At the top of each leg of a motion platform, a fork links a swivelling spindle to a universal joint. It must tilt ±45° about the joint's pin under 20.4 kN of push or pull. Output is 180 a year, for indoor machines.

From the joint's centre, x along the pin: the hub is 63 mm wide over its bush flanges, and about y it is 72 in diameter and 50 long. Along y it carries round arms, 61 in diameter on the fork's side from 52 to 69 out and 60 beyond. The pin is 25 in diameter and steps to 20 at x = −31.55; a nut seating at x = −52 clamps the fork against the step, and the pin's head starts at x = +52.5.

The spindle has a 45 mm shoulder and, beyond it, an M20 × 1.5 thread that ends 23 from the shoulder. It must not work loose as the load reverses, nor reach the hub. Keep the joint close to the spindle; every millimetre raises the platform.

Short height and a 45° tilt pull against each other. With a 63.1 mm gap and a round throat, the bridge begins 61.55 mm from the pin. The thread needs 23 mm, so the fork ends at 85 mm and the spindle's tip stays just inside the bridge.

A plain throat in ears 56 mm thick would come within 24 mm of the arms' axis at 45° and strike them. Flaring both faces by 10 mm makes it clear the arms, by a few tenths at full tilt.

The fork is milled from C45, with eyes of 25 and 20 mm reamed in line. It is 104 mm wide over the ears and tapers from 50 mm up to a top 54 mm wide, enough to seat the 45 mm shoulder. Over the thread's 20 mm length, 20.4 kN / (π × 20 × 20) is 16 MPa. The spindle is first tightened to 200 N m. At a friction of 0.15 this presses its shoulder on with about 45 kN. So short a thread gives only some 0.02 mm under that, and 0.005 mm of settling takes about 11 kN. This leaves 34 kN, or 23 kN at a friction of 0.2, so a pull of 20.4 kN does not lift it; the preload alone puts 45 kN / (π × 20 × 20) = 36 MPa on the thread, still little for C45. An M6 set screw from one side then bears on the thread and keeps it from turning; without the preload it would not keep the spindle tight.

CAD program (CadQuery, mm):

```python
"""Upper fork, drawn upside down: the joint's centre is the origin, and +z points down the leg to the spindle."""

import cadquery as cq

LEAD_IN = 0.8  # chamfer on the eyes
CROSS_FLATS = 60
PIN_D = 25
PIN_STEP_D = 20
PIN_BUSH_WALL = 1.5
FORK_W, FORK_T, FORK_THROAT = 104, 56, 30
FORK_GAP = CROSS_FLATS + 2 * PIN_BUSH_WALL + 0.1
UPPER_FORK_H, UPPER_FORK_SHOULDER, UPPER_FORK_NECK = 85, 50, 54
THROAT_FLARE = 10  # lets a fork tilt 45 degrees over the cross
MOUTH_FLARE, MOUTH_L = 2, 8  # leads the ears on over the bushes' flanges
FORK_LOCK_Z = 77
STEM_THREAD = 20


def fork(height):
    """Two round-ended ears about the pin at the origin, and their bridge toward +z."""
    body = (
        cq.Workplane("YZ")
        .moveTo(-FORK_T / 2, 0)
        .threePointArc((0, -FORK_T / 2), (FORK_T / 2, 0))
        .lineTo(FORK_T / 2, height)
        .lineTo(-FORK_T / 2, height)
        .close()
        .extrude(FORK_W / 2, both=True)
    )
    throat = cq.Workplane("XZ").slot2D(2 * FORK_THROAT + FORK_GAP, FORK_GAP, 90).extrude(FORK_T, both=True)
    mouth = (
        cq.Workplane("XZ")
        .polyline([
            (-FORK_GAP / 2 - MOUTH_FLARE, -FORK_T / 2),
            (FORK_GAP / 2 + MOUTH_FLARE, -FORK_T / 2),
            (FORK_GAP / 2, -FORK_T / 2 + MOUTH_L),
            (-FORK_GAP / 2, -FORK_T / 2 + MOUTH_L),
        ])
        .close()
        .extrude(FORK_T, both=True)
    )
    body = body.cut(throat).cut(mouth)
    for s in (1, -1):
        flare = cq.Solid.makeCone(
            FORK_GAP / 2 + THROAT_FLARE,
            FORK_GAP / 2 - 1,
            THROAT_FLARE + 1,
            cq.Vector(0, s * FORK_T / 2, FORK_THROAT),
            cq.Vector(0, -s, 0),
        )
        body = body.cut(cq.Workplane(obj=flare))
    for plane, x, d in (("YZ", FORK_W / 2, PIN_D), ("ZY", -FORK_W / 2, PIN_STEP_D)):
        ear = cq.Workplane(plane, origin=(x, 0, 0))
        body = body.copyWorkplane(ear).cskHole(d, d + 2 * LEAD_IN, 90, depth=FORK_W / 2)
    return body


# the shoulders taper to the stem
shoulders = cq.Workplane("XZ")
for s in (-1, 1):
    shoulders = shoulders.polyline([
        (s * FORK_W / 2, UPPER_FORK_SHOULDER),
        (s * FORK_W / 2, UPPER_FORK_H),
        (s * UPPER_FORK_NECK / 2, UPPER_FORK_H),
    ]).close()
shoulders = shoulders.extrude(FORK_T, both=True)

result = (
    fork(UPPER_FORK_H)
    .cut(shoulders)
    .copyWorkplane(cq.Workplane("XY", origin=(0, 0, UPPER_FORK_H)))
    .hole(STEM_THREAD, UPPER_FORK_H - FORK_THROAT)
    .copyWorkplane(cq.Workplane("ZX", origin=(0, FORK_T / 2, FORK_LOCK_Z)))
    .hole(6, FORK_T / 2)
)
```
